In a vehicle condenser, air at 2.5 m/s takes heat from flat tubes that lie in rows, and this part fills the gap between two of them. The tubes' facing sides are 8.2 mm apart and 16 mm deep in the direction of the air, with at least 501 mm free along their length. Each gap must pass on about 190 W with 25 K between refrigerant and incoming air, and the part must touch both tubes all along. The assembled core is heated once to about 600 °C, which is the chance to join it. Our fin machine folds and lances foil but cannot cut louvres. Each condenser has 47 gaps, counting the two between an outer tube and a side plate, so 940,000 are needed a year.

The gap needs much surface, little metal and a good joint to both tubes. I fold 0.1 mm 3003 brazing sheet into a square wave 8.2 mm high. Its flat crests lie on the tubes, and its cladding melts in the furnace and joins them.

The 498 legs stand 1 mm apart and give 498 x 8.1 x 16 x 2 mm² = 0.13 m² a gap. At a heat transfer coefficient of 130 W/m²K, a leg of this foil works at about 92 % efficiency, so thicker foil would gain little.

A plain 16 mm leg would let the boundary layer thicken along its whole depth. With louvres ruled out, the foil is lanced into four strips 4 mm long, and every second strip stands 0.5 mm further on, in the middle of the passage before it. The wave is 497 mm long, which leaves about 2 to 3 mm free at each end.

The part in FreeCAD (millimetres):

```python
"""Fin. One wave of all the strips, repeated along the tube. Every second strip stands half a pitch further on."""

import FreeCAD as App
import Part
from FreeCAD import Vector

tube_pitch = 10
tube_w = 16
tube_h = 1.8
fin_t, fin_pitch, fin_count = 0.1, 1, 498
fin_strip = 4  # the foil is lanced into offset strips, which break up the air's boundary layer in place of louvres
fin_h = tube_pitch - tube_h

strips = []
for strip in range(tube_w // fin_strip):
    up = strip % 2 * fin_pitch / 2
    y = strip * fin_strip
    foil = Part.makeBox(2 * fin_pitch, fin_strip, fin_t, Vector(0, y, 0))
    foil = foil.fuse(Part.makeBox(fin_pitch + fin_t, fin_strip, fin_h, Vector(up, y, 0)))
    foil = foil.cut(Part.makeBox(fin_pitch - fin_t, fin_strip, fin_h - fin_t, Vector(up + fin_t, y, 0)))
    strips.append(foil)
wave = strips[0].multiFuse(strips[1:]).removeSplitter()
last = wave.common(Part.makeBox(fin_pitch + fin_t, tube_w, fin_h)).removeSplitter()

waves = [
    (wave if i < fin_count - 2 else last).translated(Vector(i * fin_pitch - fin_t / 2, 0, 0))
    for i in range(0, fin_count, 2)
]
result = waves[0].multiFuse(waves[1:])
Part.show(result)
```
